The neck joins a toy robot's head to its torso; the head doesn't turn. Origin: the neck's axis, level with the top of the inner case; y points rearward, z up, in mm.

- Torso: its roof, z 2 to 3.5, closes round the neck in two halves with a 27.4 mm hole. A notch at the rear is 2.4 wide and reaches 15.3 from the axis. Below the roof a radius of 16 is free.
- Head: its floor rests at z 6. Two 2.3 mm screws, 8 mm long, come down through it at (±7, -5), heads seated at z 9; recesses there, 4.8 across, reach z 7.5.
- Case: under the neck, 20.6 wide at the spindle and 20.4 at the neck's axis, its top edges rounded to 2 mm. Until the torso is closed, the head must not twist on it.
- Drive spindle: 2.5 mm, turning, at (0, 8.5). It also runs in a bearing in the head's floor.

A child may pull an ear, at z 23.5, sideways with 90 N. 100,000 a year.

A pull of 90 N at ear height tips the head with about 1.9 N m about the torso's roof. A flange under the roof takes that. The neck tips on the case's top, 8 mm from the axis, and the flange, 30 mm across, catches the roof 14 mm out on the far side. It sees some 1.9 / 0.022 = 86 N at its edge, and no fastener is needed, because the torso's halves close round it.

The neck is an ABS cap, 27 mm across with 1.5 mm walls, open below so that the mould opens straight. Two bosses inside take the head's screws over 6.5 mm of thread. They stand 1.5 mm above the top and enter the head's recesses, so the screws aren't sheared. In the same pull the far screw holds at most 90 × 17.5 / 20.5 = 77 N.

A key at the rear, 2 mm wide, fits the torso's notch and stops rotation. Before that, two lugs straddle the case with about 0.2 mm on each side, and with the spindle's bearing as pivot they keep the head straight to about 2°. The spindle passes through a 3.9 mm hole without touching.

CAD program (FreeCAD, mm):

```python
"""Neck, on its own axis. The brief's z 0, the top of the case, is z 116 here."""

import FreeCAD as App
import Part
from FreeCAD import Vector
from math import radians, tan

WALL = 1.5
RIB_DRAFT = 0.6
PLAY = 0.2
PILOT_D = 1.85
BOSS_D = 4.6
BODY_D = 2.5
FLAT_PITCH = 21
SPINDLE_Y = FLAT_PITCH
TORSO_TOP = 119.5
CASE_TOP = 116
CASE_NARROW = 10.3
NECK_Y, NECK_R, NECK_SCREW = 12.5, 13.5, (7, 7.5)
HEAD_LOW = 122


def pin(d, start, end, at=(0, 0), draft=0):
    """A round post or hole, d across at its start; it narrows toward the end by the draft."""
    foot, way = Vector(*at, start), Vector(0, 0, end - start)
    r, length = d / 2, abs(end - start)
    if draft:
        return Part.makeCone(r, r - length * tan(radians(draft)), length, foot, way)
    return Part.makeCylinder(r, length, foot, way)


def turned(corners):
    """A section of corners (radius, level) revolved about the z axis."""
    points = [Vector(x, 0, z) for x, z in corners]
    face = Part.Face(Part.makePolygon(points + points[:1]))
    return face.revolve(Vector(0, 0, 0), Vector(0, 0, 1), 360)


def rib(u0, u1, v0, v1, root, tip):
    """A drafted rib that hangs from its root down to its tip."""
    length = root - tip
    d = length * tan(radians(RIB_DRAFT))
    body = Part.makeWedge(u0, 0, v0, v0 + d, u0 + d, u1, length, v1, v1 - d, u1 - d)
    body.rotate(Vector(0, 0, 0), Vector(1, 0, 0), -90)
    body.translate(Vector(0, 0, root))
    return body


def boss(at, tip, root, d=BOSS_D):
    """A post that grows from d at its tip toward its root."""
    return pin(d, tip, root, at, -RIB_DRAFT)


def pilot(start, end, at=(0, 0), d=PILOT_D):
    """The cored hole in which a screw cuts its thread."""
    return pin(d, start, end, at, RIB_DRAFT)


low, r = CASE_TOP + PLAY, NECK_R
neck = turned([(0, HEAD_LOW), (r - 0.1, HEAD_LOW), (r, low + 1.3), (r + 1.6, low + 1.3), (r + 1.6, low), (r - WALL, low), (r - WALL - 0.1, HEAD_LOW - WALL), (0, HEAD_LOW - WALL)])
spots = [(s * NECK_SCREW[0], NECK_SCREW[1] - NECK_Y) for s in (1, -1)]
bodies = [Part.makeBox(2, 1.9, TORSO_TOP - low - 1, Vector(-1, r - 0.5, low + 1))]
for at in spots:
    bodies += [boss(at, low, HEAD_LOW - 1), boss(at, HEAD_LOW + WALL, HEAD_LOW - 0.5)]

# two lugs straddle the case, and key the head to it until the torso is shut
lug = rib(CASE_NARROW + 0.05, r - 0.7, -1, 1, HEAD_LOW - 1, CASE_TOP - 3)
x, z = CASE_NARROW, CASE_TOP - 2
lead_in = Part.Face(Part.makePolygon([
    Vector(x - 1, -2, z + 1),
    Vector(x + 2, -2, z - 2),
    Vector(x - 1, -2, z - 2),
    Vector(x - 1, -2, z + 1),
])).extrude(Vector(0, 4, 0))
lug = lug.cut(lead_in)
bodies += [lug, lug.mirror(Vector(0, 0, 0), Vector(1, 0, 0))]
neck = neck.multiFuse(bodies).removeSplitter()

holes = [pin(BODY_D + 1.4, low, HEAD_LOW, (0, SPINDLE_Y - NECK_Y))]
holes += [pilot(HEAD_LOW + 2, low, at) for at in spots]
for hole in holes:
    neck = neck.cut(hole)

result = neck.removeSplitter()
Part.show(result)
```
